A forklift's 1,012 kg lead-acid battery needs a floor under it. The floor fits between two bulkheads whose faces are 598 mm apart and two side plates 1,156 mm apart; the left side plate comes off to let the battery out, so it can't hold the floor up. The battery tray, 900 mm across the truck, stands on two plastic strips 60 mm wide that run across the truck, centred 258 mm before and behind the middle. Each strip is held by five M6 screws, at 520, 290, 60, −170 and −400 mm from the truck's centreline (left positive), which reach 9.4 mm into the floor. Spilt acid and wash water must run out, and air must come in from below to thin the charging gas. We build 200 a year.

The load comes down on two lines, each 41 mm from a bulkhead, so the floor should hang on the bulkheads and can be open in between. It is one S355 plate, 1,156 x 598 x 10 mm, laser cut, tapped in a jig and welded to both bulkheads and the right side plate.

Half the battery's weight over 900 mm is 5.5 N/mm. At 41 mm from the weld that bends the 10 mm plate with about 14 MPa, or 16 with the drain notches, so shocks are no worry. The ten M6 threads run right through, and the screws end 0.6 mm short of the underside, so nothing sticks out below.

Three windows of 190 x 400 mm let air in, and let out the acid and water that get between the strips. They leave 99 mm of plate along each bulkhead, enough to bear a 60 mm strip over its full width, and 90 mm bars between them to tie front to back. Their corners have 40 mm radii.

The windows alone wouldn't drain the floor along the bulkheads. The tray is 586 mm from front to back, so acid that runs down its front or back lands outside the strips, in a gutter 11 mm wide. Its only real way out would be round the strip's right end, up to a metre off on a level plate, so acid would stand on the welds that carry the battery. So each long edge has four half-round notches of 15 mm radius, at 405, 175, −55 and −285 mm, midway between the screws, with the weld stopped at each notch. Each reaches 4 mm under the strip, which bridges it, so the gutter is open there over its full width. They take 120 mm of weld from the 900 mm beside the tray, which raises the 14 MPa to about 16.

The model, in FreeCAD:

```python
"""Battery floor."""

import FreeCAD as App
import Part
from FreeCAD import Vector

SIDES = (1, -1)
BODY_X = 588
SIDE_T = 10
BULKHEAD_Y = 610
BULKHEAD_T = 12
REAR_BULKHEAD_Y = 1220
SLIDE_Y = 258
SLIDE_SCREW_X = range(520, -401, -230)


def holes(d, spots):
    return [Part.makeCylinder(d / 2, SIDE_T, Vector(x, y, 0)) for x, y in spots]


def window(u0, u1, v0, v1, r):
    block = Part.makeBox(u1 - u0, v1 - v0, SIDE_T, Vector(u0, v0, 0))
    upright = [e for e in block.Edges if e.BoundBox.ZLength > SIDE_T / 2]
    return block.makeFillet(r, upright)


length = REAR_BULKHEAD_Y - BULKHEAD_Y - BULKHEAD_T
plate = Part.makeBox(2 * (BODY_X - SIDE_T), length, SIDE_T, Vector(SIDE_T - BODY_X, -length / 2, 0))
cuts = []
for x in (-280, 0, 280):
    cuts.append(window(x - 95, x + 95, -200, 200, 40))  # spilt acid and water drain here
cuts += holes(6, [(x, s * SLIDE_Y) for s in SIDES for x in SLIDE_SCREW_X])
cuts += holes(30, [(x - 115, s * length / 2) for s in SIDES for x in SLIDE_SCREW_X[:-1]])  # half-round notches drain the gutters outside the strips; the weld stops at each

result = plate.cut(cuts)
Part.show(result)
```
